- Fixed frame of a drone motor: holds the bearings and wound core, and bolts to the aircraft's arm. Heights are from the arm face, radii from the shaft axis.
- Arm: four M4 on a 32 mm circle and four M3 on 25 mm, all at 0, 90, 180 and 270 degrees.
- Two bearings, 6 x 15 x 5 mm, centred at heights 5.5 and 19.5 mm.
- Core: steel of 45 mm bore from 8 to 20 mm, on a 0.5 mm plastic end insulator that rests on the base at 7.5 mm. A round key of 1.2 mm radius, centred at radius 23.1 mm, angle 0.
- A film collar of 47 mm bore surrounds the base from 3 to 7.5 mm; resin bonds to the outside below it.
- The rotor's hub turns above 22.4 mm. Its end cap, 10 mm across, turns inside the base from 0.5 to 3 mm.
- Loads: 106 N away from the arm through the lower bearing; 2.9 N m from the core.
- About 50 W of winding heat, dust, showers.
- 1,500 a year.

The bearings must line up with the core, and the core's heat must reach moving air. I use 6061-T6 bar: light, conductive and quick to cut. Both bearing seats and the core seat are turned in one chucking; pockets, vents and holes are milled.

The bearings press into 14.99 mm seats against shoulders at 8 and 17 mm, so thrust lands on solid metal. Aluminium outgrows the steel rings and frees a 0.01 mm press about 60 K above room temperature, so retaining compound holds them when the base is hot. The core seat is 44.9 mm, which leaves a 0.05 mm glue line all round, and a groove of 1.3 mm radius clocks the key.

Inside the seat stand 24 ribs, 1 mm thick except for four of 2 mm over the mounting arms. Vents between them reach radius 21.5 mm, leaving about 0.95 mm of wall under the core, away from the key's groove. The arms are 6 mm wide as far as the M4 holes and neck to 2.7 mm before the rim. They are 7.5 mm deep, enough for 7 mm of thread; the M4 drill runs on to 9.1 mm and breaks into the vents on both sides of the 2 mm rib, above the thread. The two thread sets leave 0.6 mm between cores, so only one set is used at a time.

CAD program (CadQuery, mm):

```python
"""Base."""

from math import asin, atan2, acos, cos, degrees, hypot, radians, sin, sqrt, tan
import cadquery as cq

M3, M3_PITCH = 3, 0.5
M4, M4_PITCH = 4, 0.7
DRILL_POINT = 140
LEAD_IN = 0.3
EDGE = 0.2
STATOR_BORE = 45
STACK_Z = 8
KEY_R, KEY_AT = 1.2, 23.1  # round key that clocks the core on the base
KEY_PLAY = 0.1
PLATE_T = 0.5
LINK_COLLAR_BORE = 47
BEARING_D = 15
BEARING_W = 5
LOWER_BEARING_Z, UPPER_BEARING_Z = 3, 17
SHOULDER_Z = LOWER_BEARING_Z + BEARING_W
SHOULDER_BORE = 13.2
BEARING_SEAT_D = BEARING_D - 0.01  # M6, a light press
FLANGE_D = 47
FLANGE_H = STACK_Z - PLATE_T
FLANGE_STEP_D, FLANGE_STEP_Z = LINK_COLLAR_BORE - 0.4, 3  # room for the link collar
SEAT_D = STATOR_BORE - 0.1  # glue line
RIB_TOP_Z = 17
RIB_FOOT_Z = 8
TUBE_D = 19
TUBE_NECK_D = 17.4
TUBE_TOP_Z = UPPER_BEARING_Z + BEARING_W
RIBS = 24
RIB_ANGLE = 360 / RIBS
RIB_W, MAIN_RIB_W = 1, 2
VENT_R = 21.5
VENT_CORNER = 1.5
RIB_RING_R, RIB_RING_W = 12.1, 1  # the ring on which the thin ribs end
CUTTER_CORNER = 1.3  # vent corners beside the main ribs
POCKET_R = 20.2
NECK_CORNER = 1.7
ARMS = 4
ARM_W = 6
ARM_H = 7.5
MOUNT_M4_PCD, MOUNT_M3_PCD = 32, 25
MOUNT_THREAD_L, MOUNT_DRILL_L = 7, 8.5


def polar(r, angle):
    return r * cos(radians(angle)), r * sin(radians(angle))


def point_length(d):
    return d / 2 / tan(radians(DRILL_POINT / 2))


def tapped_hole(d, pitch, thread, drilled):
    """Half section of a blind tapped hole that rises from z = 0."""
    core = (d - pitch) / 2
    return [(0, 0), (d / 2, 0), (d / 2, thread), (core, thread), (core, drilled), (0, drilled + point_length(2 * core))]


def turned_body(section):
    """A solid of revolution from its half section, given as (radius, height)."""
    return cq.Workplane("XZ").polyline(section).close().revolve(360, (0, 0, 0), (0, 1, 0))


def on_arms(tool, r=0):
    """The tool repeated for each of the mounting arms."""
    return cq.Workplane("XY").polarArray(r, 0, 360, ARMS).eachpoint(lambda loc: tool.val().moved(loc))


def vent(floor_z, beside_main_rib=False):
    """The vent between the rib on +x and the next one."""
    first = (MAIN_RIB_W if beside_main_rib else RIB_W) / 2
    half = radians(RIB_ANGLE / 2)
    if beside_main_rib:
        nose_r = CUTTER_CORNER
        nose = ((nose_r + RIB_W / 2 + (first + nose_r) * cos(2 * half)) / sin(2 * half), first + nose_r)
    else:
        reach = (RIB_RING_R + RIB_RING_W - RIB_W / 2) / (1 - sin(half))
        nose_r, nose = reach * sin(half) - RIB_W / 2, polar(reach, RIB_ANGLE / 2)
    on_next_rib = (nose[0] - nose_r * sin(2 * half), nose[1] + nose_r * cos(2 * half))
    nose_tip = (nose[0] - nose_r * cos(half), nose[1] - nose_r * sin(half))
    first_end = (sqrt(VENT_R**2 - first**2), first)
    next_end = polar(VENT_R, RIB_ANGLE - degrees(asin(RIB_W / 2 / VENT_R)))
    middle_z = (floor_z + RIB_TOP_Z) / 2
    return (
        cq.Workplane("XY", origin=(0, 0, floor_z))
        .moveTo(nose[0], first)
        .lineTo(*first_end)
        .threePointArc(polar(VENT_R, RIB_ANGLE / 2), next_end)
        .lineTo(*on_next_rib)
        .threePointArc(nose_tip, (nose[0], first))
        .close()
        .extrude(RIB_TOP_Z - floor_z)
        .edges("|Z").edges(cq.selectors.NearestToPointSelector((*next_end, middle_z)))
        .fillet(VENT_CORNER)
        .edges("|Z").edges(cq.selectors.NearestToPointSelector((*first_end, middle_z)))
        .fillet(CUTTER_CORNER if beside_main_rib else VENT_CORNER)
    )


def tube_window():
    """The curved window between bearing tube and rib ring, from one main rib to the next."""
    width = RIB_RING_R - TUBE_D / 2
    middle = RIB_RING_R - width / 2
    start = degrees(asin((MAIN_RIB_W + width) / 2 / middle))
    end = 360 / ARMS - start
    return (
        cq.Workplane("XY", origin=(0, 0, ARM_H))
        .moveTo(*polar(TUBE_D / 2, start))
        .threePointArc(polar(TUBE_D / 2, 180 / ARMS), polar(TUBE_D / 2, end))
        .tangentArcPoint(polar(RIB_RING_R, end), relative=False)
        .threePointArc(polar(RIB_RING_R, 180 / ARMS), polar(RIB_RING_R, start))
        .tangentArcPoint(polar(TUBE_D / 2, start), relative=False)
        .close()
        .extrude(RIB_TOP_Z - ARM_H)
    )


def pocket():
    """The pocket in the underside between two mounting arms."""
    boss, reach, lobe_r = MOUNT_M4_PCD / 2, ARM_W / 2 + NECK_CORNER, VENT_R - NECK_CORNER
    lobe_x = (lobe_r**2 + boss**2 - reach**2) / (2 * boss)
    lobe = (lobe_x, sqrt(lobe_r**2 - lobe_x**2))
    lobe_angle = degrees(atan2(lobe[1], lobe[0]))
    # Where the lobe meets the boss and the pocket's outer wall
    neck_end = (boss + (lobe[0] - boss) * ARM_W / 2 / reach, lobe[1] * ARM_W / 2 / reach)
    spread = degrees(acos((POCKET_R**2 + lobe_r**2 - NECK_CORNER**2) / (2 * POCKET_R * lobe_r)))
    wall_end = polar(POCKET_R, lobe_angle + spread)
    root = (sqrt((TUBE_D / 2) ** 2 - (ARM_W / 2) ** 2), ARM_W / 2)
    return (
        cq.Workplane("XY")
        .moveTo(*root)
        .lineTo(boss, ARM_W / 2)
        .tangentArcPoint(neck_end, relative=False)
        .threePointArc(polar(VENT_R, lobe_angle), wall_end)
        .threePointArc(polar(POCKET_R, 45), wall_end[::-1])
        .threePointArc(polar(VENT_R, 90 - lobe_angle), neck_end[::-1])
        .tangentArcPoint((ARM_W / 2, boss), relative=False)
        .lineTo(*root[::-1])
        .threePointArc(polar(TUBE_D / 2, 45), root)
        .close()
        .extrude(RIB_FOOT_Z)
        .edges("|Z")
        .filter(lambda e: abs(hypot(e.Center().x, e.Center().y) - TUBE_D / 2) < 1e-3)
        .fillet(NECK_CORNER)
    )


seat, bore, neck, step = BEARING_SEAT_D / 2, SHOULDER_BORE / 2, TUBE_NECK_D / 2, FLANGE_STEP_D / 2
base = turned_body([
    (seat + LEAD_IN, 0), (FLANGE_D / 2 - LEAD_IN, 0), (FLANGE_D / 2, LEAD_IN), (FLANGE_D / 2, FLANGE_STEP_Z),
    (step, FLANGE_STEP_Z), (step, FLANGE_H - 2 * LEAD_IN), (step - EDGE, FLANGE_H),
    (SEAT_D / 2, FLANGE_H), (SEAT_D / 2, RIB_TOP_Z - LEAD_IN), (SEAT_D / 2 - LEAD_IN, RIB_TOP_Z),
    (neck, RIB_TOP_Z), (neck, TUBE_TOP_Z - EDGE), (neck - EDGE, TUBE_TOP_Z),
    (seat + LEAD_IN, TUBE_TOP_Z), (seat, TUBE_TOP_Z - LEAD_IN), (seat, UPPER_BEARING_Z),
    (bore, UPPER_BEARING_Z), (bore, SHOULDER_Z), (seat, SHOULDER_Z), (seat, LEAD_IN),
])

# Vents beside the main ribs, down to the mounting arms
main_vent = vent(ARM_H, beside_main_rib=True)
base = base.cut(on_arms(main_vent)).cut(on_arms(main_vent.mirror("XZ")))
base = base.cut(on_arms(tube_window()))

# Pockets between the arms
base = base.cut(on_arms(pocket()))

# Vents between the thin ribs, right through; their ends scallop the pocket walls
thin_vent = vent(0)
for i in range(1, RIBS // ARMS - 1):
    base = base.cut(on_arms(thin_vent.rotate((0, 0, 0), (0, 0, 1), i * RIB_ANGLE)))

# Groove for the core's key
base = base.cut(
    cq.Workplane("XY", origin=(KEY_AT, 0, FLANGE_H)).circle(KEY_R + KEY_PLAY).extrude(RIB_TOP_Z - FLANGE_H)
)

# Neighbouring threads meet along one line at their roots, with 0.6 mm of metal between the cores
for pcd, d, pitch in ((MOUNT_M4_PCD, M4, M4_PITCH), (MOUNT_M3_PCD, M3, M3_PITCH)):
    hole = turned_body(tapped_hole(d, pitch, MOUNT_THREAD_L, MOUNT_DRILL_L))
    base = base.cut(on_arms(hole, pcd / 2))

result = base
```
